This piece closes the left end of a mower's control box; y runs rearwards, z up from the ground, and its outer face is x = 0. It is welded to the inside of a frame plate, whose flat inner face ends at z = 375, where it bends outward to a flange with its top at z = 385, and to a rear wall at y = 947, and it holds a stepped front cover, whose inner faces lie at y = 779 above the step and at z = 386.5 ahead of it, by M5 screws 14 mm inward at z = 477 and at y = 713. A lid with its underside at z = 554.5 rests on other pieces and is screwed on from the side, M5 at y = 803 and 936, z = 537; 200 are needed a year.

The piece has to stand on the frame and offer threads in three directions. One S235 sheet of 3.04 mm does it, laser-cut and folded twice.

It starts at z = 345, so 30 mm lie flat on the frame plate for welding, up to the plate's bend. The top ends at 553.5, 1 mm under the lid, so that it can't lift the lid off its seat. Two tabs, 26 mm deep, lie behind the front cover: one upright at y = 779, one level at z = 386.5. Each has a 5.5 mm hole for its M5 screw, with a nut welded behind. Between the tabs the edge is cut 2 to 3 mm back past the bend lines, so that each fold ends free.

The lid's screws get rivet nuts in 7 mm holes, since 3 mm of sheet is too thin for a durable M5 thread.

CAD program (CadQuery, mm):

```python
"""Left box end."""

import cadquery as cq

COVER_T = 1.52
SKIN_T = 3.04
BEND_R = 3.2
WALL_X = 300
FRAME_L = 950
DECK_Z = 385
BACK_Y = FRAME_L - SKIN_T
BOX_FRONT = 779
LID_Z = 556
STEP_Z = 388
LID_UNDER = LID_Z - COVER_T
RIVET_NUT_D = 7
BOX_TOP = LID_UNDER - 1
LID_SCREWS, PANEL_SCREW_X, PANEL_SCREW_Z, STEP_SCREW_Y = [(803, 537), (936, 537)], 286, 477, 713


def edge_flange(plane, length, high):
    """A square flange, length along the normal of plane. x points out of the plate's edge, y to its outside; high is over the outside."""
    return (
        cq.Workplane(plane)
        .moveTo(BEND_R, SKIN_T - high)
        .lineTo(BEND_R, -BEND_R)
        .tangentArcPoint((0, 0), relative=False)
        .lineTo(-1, 0)
        .lineTo(-1, SKIN_T)
        .lineTo(0, SKIN_T)
        .tangentArcPoint((BEND_R + SKIN_T, -BEND_R), relative=False)
        .lineTo(BEND_R + SKIN_T, SKIN_T - high)
        .close()
        .extrude(length)
    )


def pierce(plane, points, d):
    """Tools for round holes at points of a plane, to each side of it."""
    return cq.Workplane(plane).pushPoints(points).circle(d / 2).extrude(2 * FRAME_L, both=True)


bend = BEND_R + SKIN_T
front, shelf, low = BOX_FRONT + bend, STEP_Z - COVER_T - bend, DECK_Z - 40
tongue = STEP_SCREW_Y - 20, STEP_SCREW_Y + 20

end = (
    cq.Workplane("YZ", origin=(-SKIN_T, 0, 0))
    .polyline([
        (tongue[0], low), (BACK_Y, low), (BACK_Y, BOX_TOP), (front, BOX_TOP), (front, STEP_Z + 3), (front + 2, STEP_Z + 3),
        (front + 2, shelf - 3), (tongue[1], shelf - 3), (tongue[1], shelf), (tongue[0], shelf),
    ])
    .close()
    .extrude(SKIN_T)
    .edges("|X").edges("<Y").edges("<Z")
    .fillet(3)
)

front_edge = cq.Plane(origin=(-SKIN_T, front, STEP_Z + 3), xDir=(0, -1, 0), normal=(0, 0, 1))
shelf_edge = cq.Plane(origin=(-SKIN_T, tongue[0], shelf), xDir=(0, 0, 1), normal=(0, 1, 0))
end = end.union(edge_flange(front_edge, BOX_TOP - STEP_Z - 3, 26))
end = end.union(edge_flange(shelf_edge, tongue[1] - tongue[0], 26))

end = end.cut(pierce("YZ", LID_SCREWS, RIVET_NUT_D))
end = end.cut(pierce("XZ", [(PANEL_SCREW_X - WALL_X, PANEL_SCREW_Z)], 5.5))
end = end.cut(pierce("XY", [(PANEL_SCREW_X - WALL_X, STEP_SCREW_Y)], 5.5))

result = end
```
